Insulation is needed over the metal ceiling of a chilled drinks compartment. There are two compartments per vehicle, which makes 2,000 pieces a year.

The space is bounded by frame tubes: 762.85 mm along the vehicle (x) and 903.8 mm across it (y). The lowest tubes stand 38.1 mm high on the ceiling's level, and 50 mm are free above it. From the middle of the space, pipes and leads rise through 25 mm holes in the ceiling at (-190, 0) and (-190, 60). A rubber grommet lines each hole, and its flange, 29 mm across, stands 2 mm up on the metal. Four nuts, 7 mm across and 11 mm tall, stand up at (±120, ±212). With 5 °C below and 35 °C above, no more than 30 W may pass. Nothing rests on it, but the ceiling is glued to its underside and hangs from it with the evaporator, about 4 kg in all.

At 0.69 m² and 30 K, foam of about 0.035 W/m K lets 23 W through when it is 31.75 mm thick. A 20 mm slab would pass 36 W and miss the limit. The chosen thickness also stays below the tops of the frame tubes.

The slab is sawn to 762.65 × 903.6 mm, which leaves a 0.1 mm glue line on every side, so no cold gap opens along the tubes. The glue on the two edges along x, 762.65 × 31.75 mm each, carries the ceiling's 40 N at under 0.001 MPa, which is little even for foam. Two 31 mm holes continue those in the ceiling, and putty closes them round the pipes. At the ceiling's own 25 mm they would be 4 mm too narrow for the grommets' flanges, which would keep the slab 2 mm off the metal; at 31 mm they clear them by 1 mm all round. Four 10 mm holes clear the nuts, so that the slab lies flat on the metal. Putty fills these holes over the nuts as well, since damp air at 35 °C would condense on the cold steel. Straight cuts and drilling need no mould.

The part in OpenSCAD (millimetres):

```openscad
// Ceiling foam.

$fn = 96;

BOND = 0.1;  // glue line
TUBE_B = 38.1;
CAB_X = 820;
CAB_Y = 490;
FOAM = 31.75;
CAB_IN = CAB_Y - TUBE_B;
POST_X = CAB_X - TUBE_B / 2;
ROOM_L = POST_X - TUBE_B;
SIDES = [-1, 1];
eps = 0.01;

function corners(a, b, u = 0, v = 0) = [for (i = SIDES, k = SIDES) [u + i * a, v + k * b]];

EVAPORATOR_SCREWS = corners(120, 212);
CEILING_WAYS = [[-190, 0], [-190, 60]];

module holes(d, centres) {
    for (p = centres)
        translate([p[0], p[1], -eps])
            cylinder(d = d, h = FOAM + 2 * eps);
}

// A slab with holes; each drill is [d, centres].
module foam(w, h, drills) {
    difference() {
        translate([-w / 2, -h / 2, 0])
            cube([w, h, FOAM]);
        for (drill = drills)
            holes(drill[0], drill[1]);
    }
}

// 31 clears the grommets' flanges; all six holes are stopped with putty
foam(ROOM_L - 2 * BOND, 2 * (CAB_IN - BOND), [[31, CEILING_WAYS], [10, EVAPORATOR_SCREWS]]);
```
